A toothed belt drives a wheel and would wander off the open side of its large pulley. This part keeps it on. It turns with the pulley and must come off in a depot, so that the belt can be changed.

From the pulley's outer tooth face, outward:
- The pulley is 68.8 mm over its teeth. It has a centring spigot of 53 mm, 1 mm high, and four M3 threads on a 59 mm circle, 6.5 mm deep.
- The belt is 12 mm wide. Its edge runs 0.9 mm inside the tooth face, and its back lies at 71.8 mm diameter.

The belt only brushes against the part, at up to 191 rpm, but it may arrive slightly askew and must not be cut. Dusty, dry halls with damp wiping. 200 pieces a year.

A guide that only gets brushed can be thin, so this is a ring of 1 mm galvanised steel. The zinc covers it against damp cloths.

It must stand higher than the belt's back at 71.8 mm. At 77 mm across it does so by 2.6 mm all round. Up to 71 mm it is flat and lies against the teeth. From there the rim leans 10 degrees away from the belt, which leads an askew belt back in and keeps the ring's edge out of its way.

That flared rim is spun over a mandrel from a round blank, which needs no press tool at this volume. The screw holes are drilled afterwards, and tumbling takes off the burrs.

The 53.2 mm bore drops over the spigot, which centres it, so the four 3.4 mm holes only have to let M3 screws through.

The part in build123d (millimetres):

```python
"""Large flange. Flared away from the belt."""

from math import cos, radians, sin, tan
from build123d import *

M3_CLEAR = 3.4
FLANGE_T = 1
FLANGE_D, FLANGE_FLAT_D, FLANGE_FLARE = 77, 71, 10
FLANGE_BORE = 53.2
FLANGE_CIRCLE = 59
FLANGE_SCREWS = 4


def polar(radius, angle, centre=(0, 0)):
    return (centre[0] + radius * cos(radians(angle)), centre[1] + radius * sin(radians(angle)))


def half_section(points):
    """The sketch that a round piece is revolved from: (radius, height) corners."""
    with BuildSketch(Plane.XZ, mode=Mode.PRIVATE) as section:
        Polygon(*points, align=None)
    return section.sketch


def flange_screws():
    return [polar(FLANGE_CIRCLE / 2, 360 / FLANGE_SCREWS * (k + 0.5)) for k in range(FLANGE_SCREWS)]


flat, rim, slope = FLANGE_FLAT_D / 2, FLANGE_D / 2, radians(FLANGE_FLARE)
rise = (rim - flat) * tan(slope)
with BuildPart() as flange:
    revolve(half_section([(FLANGE_BORE / 2, 0), (flat, 0), (rim, rise), (rim - FLANGE_T * sin(slope), rise + FLANGE_T * cos(slope)),
                          (flat - FLANGE_T * tan(slope / 2), FLANGE_T), (FLANGE_BORE / 2, FLANGE_T)]))
    with Locations(*flange_screws()):
        Hole(M3_CLEAR / 2, 2 * FLANGE_T)

result = flange.part
```
